- Closes a drone's right wing stub around the removable wing's tongue, and houses the wing latch.
- Datum: x to the right from the centreline, y aft, z up from the chord plane.
- Joint faces: x = 277.7; between y = 77.7 and 248.3 they step in to x = 212.7. The wing's faces lie 0.6 mm away, and it stops on pads at y = 62 and 135.
- Stub section: y = 5 to 332 and 33 mm thick at x = 278, y = −82 to 344 and 35 mm thick at x = 212; skins and glue take 1.08 mm.
- At x = 212.7: 22 mm tube (y 160, z 4); 8 mm incidence pin, 14.4 mm deep (y 232, z 1.5), 160 N across it; size A D-sub (y 197, z 3), 0.8 mm flanges 6.5 mm apart when mated.
- At x = 277.7: 8 mm latch pin (y 46, z 2).
- Latch at x = 259, worked from below: plate 14 × 2 mm, top at z = 8, lifts 1.8 mm; 9.5 mm button; 5.5 mm spring, 8 mm long.
- 100 a year.

Five interfaces must keep their places in one curved, stepped wall, with pockets from two directions. At this volume I print it in PA12 rather than join several pieces.

The wall is 2 mm thick and follows the joint faces, with bosses only where something enters. Its edges are cut to the room inside the skins, so it bonds to both.

A printed bore is too loose to set the wing's angle, so the pin's bore is printed at 7.6 mm and reamed right through to 8.05 mm in a jig. Printed at 8.05 mm, it would leave the reamer nothing sure to cut; at 7.6 mm there is 0.45 mm to take off the diameter. The pin's 160 N presses on it with 160 / (8 × 14.4) = 1.4 MPa.

The plug's recess is 3.75 mm deep: (6.5 + 2 × 0.8 − 0.6) / 2. The plug therefore mates fully while the pads take the push.

The latch's slot, button bore and spring pocket all open downward on one line, so the latch goes in from below. The slot ends at z = 9.8 and stops the plate after its 1.8 mm.

CAD program (CadQuery, mm):

```python
"""Right stub end. Drawn as the left one, with x to the left, and then mirrored: it lies at negative x."""

import math
import cadquery as cq

GLUE = 0.18  # glue line between a skin and what is bonded to it
FIT = 0.3  # play of printed and laser-cut pieces
PILOT = 1.7  # for the 2.2 thread-forming screws
BODY_WALL = 0.9
LINING = BODY_WALL + GLUE  # whatever is bonded inside lies this far under the outer face, clear of the thickest wall
STATIONS = (0, 0.004, 0.0125, 0.025, 0.05, 0.1, 0.15, 0.2, 0.3, 0.4, 0.5, 0.6, 0.7, 0.8, 0.9, 0.96, 1)
FOIL = {1: (0, 0.85, 1.55, 2.25, 3.3, 4.7, 5.6, 6.2, 6.7, 6.45, 5.6, 4.5, 3.25, 2, 0.9, 0.33, 0),
        -1: (0, 0.8, 1.35, 1.8, 2.35, 2.9, 3.15, 3.3, 3.35, 3.15, 2.85, 2.5, 2.1, 1.6, 0.92, 0.4, 0)}
TRAILING_EDGE = 0.7  # half its thickness
JOINT_X, TIP_X = 278, 880
JOINT_LEAD = 5
JOINT_TRAIL = 332
JOINT_GAP = 0.6
TONGUE_X, TONGUE_FRONT, TONGUE_BACK, TONGUE_R, JOINT_R = 213, 78, 248, 16, 3
STUB_ROWS = [(90, -256, 392, 410), (120, -254, 388, 410), (136, -244, 381, 405), (165, -188, 368, 385), (190, -133, 355, 365), (212, -82, 344, 350), (230, -45, 335, 342), (246, -21, 332, 336),
             (262, -5, 331, 331), (JOINT_X, JOINT_LEAD, JOINT_TRAIL, JOINT_TRAIL - JOINT_LEAD), (290, 10, 333, 324)]
JOINER_Y = 160
JOINER_Z = 4
SOCKET_D = 22
PIN_Y = 232
PIN_Z = 1.5
PIN_D = 8
PIN_BORE = 7.6  # as printed; it is reamed to 8.05 in a jig
PLUG_Y, PLUG_Z, PLUG_RECESS, PLUG_SCREWS = 197, 3, 3.75, 33.3  # D-sub shell size A, IEC 60807: 6.5 between the mated flanges
ROOT_WALL = 2
LATCH_X, LATCH_Y, LATCH_Z = 259, 46, 2
LATCH_PIN_D = 8
LATCH_TRAVEL = 1.8
LATCH_W = 14
LATCH_T = 2
LATCH_LOW = -5.5
LATCH_HIGH = 8
LATCH_PLAY = 0.2
BUTTON_FLANGE_D = 9.5
SPRING_D = 5.5
SPRING_FITTED = 8


def between(rows, x):
    """The row at x, on curves through the given rows that never overshoot them."""
    k = min(max(sum(r[0] <= x for r in rows) - 1, 0), len(rows) - 2)
    rate = lambda j, i: (rows[j + 1][i] - rows[j][i]) / (rows[j + 1][0] - rows[j][0])

    def slope(j, i):
        p, q = rate(max(j - 1, 0), i), rate(min(j, len(rows) - 2), i)
        return 2 * p * q / (p + q) if p * q > 0 else 0

    h = rows[k + 1][0] - rows[k][0]
    t = (x - rows[k][0]) / h
    return (x, *((1 + 2 * t) * (1 - t) ** 2 * rows[k][i] + t * (1 - t) ** 2 * h * slope(k, i) + t * t * (3 - 2 * t) * rows[k + 1][i] + t * t * (t - 1) * h * slope(k + 1, i) for i in range(1, len(rows[0]))))


def foil_table(side):
    curve = cq.Edge.makeSpline([cq.Vector(100 * s, h, 0) for s, h in zip(STATIONS, FOIL[side])], parameters=[math.sqrt(s) for s in STATIONS])
    return [(p.x / 100, p.y / 100) for p in (curve.positionAt(k / 300) for k in range(301)) if p.x >= 0]


FOIL_TABLES = {side: foil_table(side) for side in FOIL}


def surface_z(row, y, side, wall=0.0):
    """Height of a wing section's upper or lower face at y, wall inside it."""
    _, lead, trail, chord = row

    def height(y):
        s = min(max((y - lead) / (trail - lead), 0), 1)
        return chord * between(FOIL_TABLES[side], s)[1] + TRAILING_EDGE * s

    return side * (height(y) - wall * math.hypot(1, height(y + 0.5) - height(y - 0.5)))


def room(xs, shares, wall):
    """The room inside the stub through its sections at xs, between two shares of the chord."""
    wires = []
    for x in xs:
        row = between(STUB_ROWS, x)
        _, lead, trail, _ = row
        y0, y1 = (lead + (trail - lead) * s for s in shares)
        ys = [y0 + (y1 - y0) * (k / 14) ** 1.4 for k in range(15)]
        upper, lower = ([cq.Vector(x, y, surface_z(row, y, side, wall)) for y in ys] for side in (1, -1))
        even = [float(k) for k in range(len(ys))]
        wires.append(cq.Wire.assembleEdges([
            cq.Edge.makeSpline(upper, parameters=even),
            cq.Edge.makeLine(upper[-1], lower[-1]),
            cq.Edge.makeSpline(lower[::-1], parameters=even),
            cq.Edge.makeLine(lower[0], upper[0]),
        ]))
    return cq.Solid.makeLoft(wires)


def outboard(grow):
    """All that lies beyond the left wing joint, grown by grow in plan."""
    joint, tongue, front, back = JOINT_X - grow, TONGUE_X - grow, TONGUE_FRONT - grow, TONGUE_BACK + grow
    body = (
        cq.Workplane("XY")
        .polyline([(joint, -300), (TIP_X - GLUE, -300), (TIP_X - GLUE, 450), (joint, 450), (joint, back), (tongue, back), (tongue, front), (joint, front)])
        .close()
        .extrude(30, both=True)
    )
    corners = {(tongue, front): TONGUE_R + grow, (tongue, back): JOINT_R + grow, (joint, front): JOINT_R - grow, (joint, back): JOINT_R - grow}
    for point, radius in corners.items():
        body = body.edges(cq.selectors.NearestToPointSelector((*point, 0))).fillet(radius)
    return body


def lead_in(at, way, d):
    """A chamfer of 0.5 at the mouth of a bore of diameter d."""
    return cq.Solid.makeCone(d / 2 + 0.5, d / 2, 0.5, cq.Vector(*at), cq.Vector(*way))


def make_left_stub_end():
    """Closes the stub round the wing's tongue, and houses the latch."""
    face, tongue = JOINT_X - JOINT_GAP / 2, TONGUE_X - JOINT_GAP / 2
    seat = lambda x, y, z: cq.Workplane("YZ", origin=(x, y, z))
    latch_housing = (
        cq.Workplane("XY")
        .center((LATCH_X - 13 + JOINT_X) / 2, LATCH_Y)
        .rect(JOINT_X - LATCH_X + 13, LATCH_W + 4)
        .extrude(30, both=True)
    )
    end = (
        outboard(JOINT_GAP / 2 + ROOT_WALL)
        .union(latch_housing)
        .cut(outboard(JOINT_GAP / 2))
        .union(seat(tongue, PLUG_Y, 0).rect(44, 60).extrude(-10))
        .union(seat(tongue, JOINER_Y, JOINER_Z).circle((SOCKET_D + 3) / 2).extrude(-14))
        .union(seat(tongue, PIN_Y, PIN_Z).circle((PIN_D + 4) / 2).extrude(-16))
        .intersect(cq.Workplane(obj=room((194, 206, 218, 230, 242, 254, 266, 279), (0.03, 0.88), LINING)))
    )

    # the wing plug's recess, window and screw holes
    plug = seat(tongue, PLUG_Y, PLUG_Z)
    end = (
        end.cut(plug.rect(40, 13.2).extrude(-PLUG_RECESS))
        .cut(plug.rect(28, 11.2).extrude(-11))
        .cut(plug.pushPoints([(-PLUG_SCREWS / 2, 0), (PLUG_SCREWS / 2, 0)]).circle(PILOT / 2).extrude(-11))
    )

    for x, y, z, d, depth in ((tongue, JOINER_Y, JOINER_Z, SOCKET_D + FIT, 15), (tongue, PIN_Y, PIN_Z, PIN_BORE, 17), (face, LATCH_Y, LATCH_Z, LATCH_PIN_D + FIT, 33)):
        end = end.cut(seat(x, y, z).circle(d / 2).extrude(-depth)).cut(cq.Workplane(obj=lead_in((x, y, z), (-1, 0, 0), d)))

    # the latch plate's slot, the button's bore and the spring's pocket, all from below
    below = cq.Workplane("XY", origin=(LATCH_X, LATCH_Y, -20))
    return (
        end.cut(below.rect(LATCH_T + 2 * LATCH_PLAY, LATCH_W + 2 * LATCH_PLAY).extrude(20 + LATCH_HIGH + LATCH_TRAVEL))
        .cut(below.circle(BUTTON_FLANGE_D / 2 + LATCH_PLAY).extrude(20 + LATCH_LOW + LATCH_TRAVEL + FIT))
        .cut(below.circle((SPRING_D + 0.6) / 2).extrude(20 + LATCH_HIGH + SPRING_FITTED))
    )


piece = make_left_stub_end()

result = piece.mirror("YZ")
```
